A servo motor's stator is a ring of twelve separate teeth, each a pack of 106 sheets, 53 mm long. This sheet closes a pack. The other 105 come from the same tool and take its outline.

- Ring: 66 mm bore; outside 0.09 mm larger than the frame's 120 mm bore.
- The coil lies between 35.5 and 52.5 mm from the axis and is wound before the ring is closed.
- The tooth carries 0.68 mWb at up to 250 Hz, and more at peak current.
- Pegs of 2.06 mm on moulded parts press in on the tooth's centre line, at 44 and 56.2 mm.
- The sheet before has 2 mm pegs, 0.25 mm high, at 38.5 and 49.5 mm. This sheet must take them, but not lock onto the next pack.
- Neighbouring teeth must line up radially.
- A weld seam down the back must stay below the outside.
- 240 000 a year.

Alternating flux at 250 Hz calls for thin electrical steel, and 53 mm over 106 sheets makes it 0.5 mm. Stamping is the only sensible way at these numbers.

I make the tooth 11 mm wide: 0.68 mWb over 11 × 53 mm² is 1.2 T. Beside the 2 mm holes only 9 mm of steel is left, and there it is 1.4 T, which still leaves some room for peak current. The shoe is only 13 mm wide. That leaves slot openings of about 4 mm, so less flux leaks from tooth to tooth. The yoke narrows to 5.7 mm at the joints, still just over half the tooth's width, as it carries about half the tooth's flux.

A tongue 1 mm high on the right flank fits a groove on the left one, so twelve equal teeth line up by themselves. A channel 3 mm wide and 0.6 mm deep in the back sinks the weld.

The four holes on the centre line are all 2 mm. Two take the moulded pegs. The other two are pierced right through where the sheets below have half-sheared pegs. They accept the last sheet's pegs and offer none to the next pack.

The part in build123d (millimetres):

```python
"""Stator end lamination."""

import math
from build123d import *

HALF = 65  # from the ring's axis to the motor's side; like the PIN sizes, it serves only sheets with a notch for a pin, not this one
PIN_D = 4
PIN_L = 6
PIN_SINK = 1
TEETH = 12
SHEET = 0.5
STATOR_D, STATOR_BORE = 120, 66
SHRINK_FIT = 0.09
CHANNEL_W, CHANNEL_Y = 3, 59.4  # down each tooth's back, for the seam
PIN_TIP = HALF - PIN_SINK - PIN_L
INTERLOCK_D, INTERLOCK_H = 2, 0.25  # half-sheared pegs, by which the die stacks the sheets into packs
TOOTH_INTERLOCKS = [(0, 38.5), (0, 49.5)]
TOOTH_W, SHOE_W = 11, 13  # wide slot openings keep the teeth out of saturation at peak current
SHOE_Y, YOKE_Y = 35.5, 52.5  # the slot lies between these
RING_PEG_R, CAP_PEG_Y, PEG_D = 56.2, 44, 2
ON_BASE = (Align.CENTER, Align.CENTER, Align.MIN)


def polar(radius, degrees):
    return radius * math.cos(math.radians(degrees)), radius * math.sin(math.radians(degrees))


def turned(point, degrees):
    return polar(math.hypot(*point), math.degrees(math.atan2(point[1], point[0])) + degrees)


def tooth_outline():
    """One of twelve: tongue on the right, groove on the left, and a channel in the back for the weld."""
    back, bore, half = (STATOR_D + SHRINK_FIT) / 2, STATOR_BORE / 2, 180 / TEETH
    yoke = YOKE_Y / math.cos(math.radians(half))
    middle = (back + yoke) / 2
    flank = [(yoke, 0), (middle - 1.5, 0), (middle, -1), (middle + 1.5, 0), (back, 0)]
    right, left = ([turned(point, angle) for point in flank] for angle in (90 - half, 90 + half))
    tip = math.sqrt(bore**2 - (SHOE_W / 2) ** 2)
    stem = [(SHOE_W / 2, tip), (SHOE_W / 2, SHOE_Y), (TOOTH_W / 2, SHOE_Y), (TOOTH_W / 2, YOKE_Y)]
    with BuildSketch() as sketch:
        with BuildLine():
            Polyline(*stem, *right)
            ThreePointArc(right[-1], (0, back), left[-1])
            Polyline(*left[::-1], *[(-x, y) for x, y in stem[::-1]])
            ThreePointArc((-SHOE_W / 2, tip), (0, bore), stem[0])
        make_face()
        fillet([v for v in sketch.vertices() if abs(abs(v.X) - TOOTH_W / 2) < 0.01], 0.5)
        with Locations((0, CHANNEL_Y + 2)):
            RectangleRounded(CHANNEL_W, 4, 0.25, mode=Mode.SUBTRACT)
    return sketch.sketch


def tooth_flat(pinned=False):
    with BuildSketch() as flat:
        add(tooth_outline())
        with Locations((0, RING_PEG_R), (0, CAP_PEG_Y)):
            Circle(PEG_D / 2, mode=Mode.SUBTRACT)
        if pinned:
            with Locations((0, PIN_TIP + 2)):
                RectangleRounded(PIN_D, 4, 0.25, mode=Mode.SUBTRACT)
    return flat.sketch


flat = tooth_flat()
interlocks = TOOTH_INTERLOCKS
pierced = True

with BuildPart() as sheet:
    extrude(flat, SHEET, dir=(0, 0, 1))
    with Locations(*interlocks):
        Cylinder(INTERLOCK_D / 2, SHEET if pierced else INTERLOCK_H, align=ON_BASE, mode=Mode.SUBTRACT)
        if not pierced:
            with Locations((0, 0, SHEET)):
                Cylinder(INTERLOCK_D / 2, INTERLOCK_H, align=ON_BASE)

result = sheet.part
```
